One part has to hold a thermostat's stack together and let an M4 screw through to fix it to a steam iron's soleplate.

From the underside of the lowest leaf, upward:
- 0 to 0.9 mm: bimetal, 5.6 mm hole. It takes its heat from the soleplate's flat boss and should lie within 0.6 mm of it.
- Up to 18.5 mm: ceramic spacers, 5.9 mm bore, with live plates between them whose holes are 9.6 mm or larger. This part is earthed; keep 1.5 mm of air to the plates.
- 18.5 to 20.5 mm: steel bracket, 6.9 mm hole.

The bracket brings in up to 1 N m of twist from the knob. That must go down to the boss without turning the plates. The screw's head bears on top. A collar swings 3.6 mm above the bracket, no nearer than 8 mm to the axis.

Up to 250 °C; 200,000 a year.

An M4 screw wants a 4.5 mm clearance bore, and the bimetal's hole allows 5.6 mm outside. That settles a tube of 5.5 mm with a 0.5 mm wall, 2.05 mm from the live plates. At 1 N m it sees about 55 MPa in shear.

Above, a 10 × 0.7 mm head takes the screw. Under it a 7 mm neck is knurled to bite into the bracket's 6.9 mm hole, so the knob's twist enters the tube there and passes the plates by. The neck is 1.8 mm long, 0.2 mm short of the bracket's thickness, so it never bottoms on the ceramic.

The lower end starts as 1.75 mm of spare tube and is rolled out on the finished stack to a flat ring, 8 mm across and 0.4 mm thick. The bimetal rests on that, close to the boss. Rolling needs ductile metal: C10C, cold headed from both ends, pierced, annealed and nickel plated.

CAD program (FreeCAD, mm):

```python
"""Rivet. Origin under the bimetal. Before its tail is rolled over, the same metal is a longer tube."""

import FreeCAD as App
import Part
from FreeCAD import Vector

spacer_low = 5
spacer_mid = 3.8
spacer_top = 6.3
rivet_d = 5.5
rivet_bore = 4.5
rivet_head_d, rivet_head_h, rivet_r = 10, 0.7, 0.5
neck_d = 7
neck_len = 1.8
rivet_tail_d, rivet_tail_h = 8, 0.4  # flat face for the soleplate
bracket_t = 2
terminal_t = 0.8
bimetal_t = 0.9
lever_t = 0.4
arm_t = 0.5
bimetal_z = rivet_tail_h
lower_z = bimetal_z + bimetal_t + spacer_low
lever_z = lower_z + terminal_t + spacer_mid
arm_z = lever_z + lever_t
upper_z = arm_z + arm_t
bracket_z = upper_z + terminal_t + spacer_top
grip = bracket_z + bracket_t - bimetal_z
rolled = True

tail = rivet_tail_h * (rivet_tail_d**2 - rivet_bore**2) / (rivet_d**2 - rivet_bore**2)
foot_d = rivet_tail_d if rolled else rivet_d
foot_h = rivet_tail_h if rolled else tail

head = Part.makeCylinder(rivet_head_d / 2, rivet_head_h, Vector(0, 0, grip))
neck = Part.makeCylinder(neck_d / 2, neck_len, Vector(0, 0, grip - neck_len))
shank = Part.makeCylinder(rivet_d / 2, grip)
foot = Part.makeCylinder(foot_d / 2, foot_h, Vector(0, 0, -foot_h))
bore = Part.makeCylinder(rivet_bore / 2, grip + rivet_head_h + foot_h + 2, Vector(0, 0, -foot_h - 1))

body = head.multiFuse([neck, shank, foot]).cut(bore).removeSplitter().Solids[0]
top = max(body.Faces, key=lambda f: f.CenterOfMass.z)

result = body.makeFillet(rivet_r, top.Edges)
Part.show(result)
```
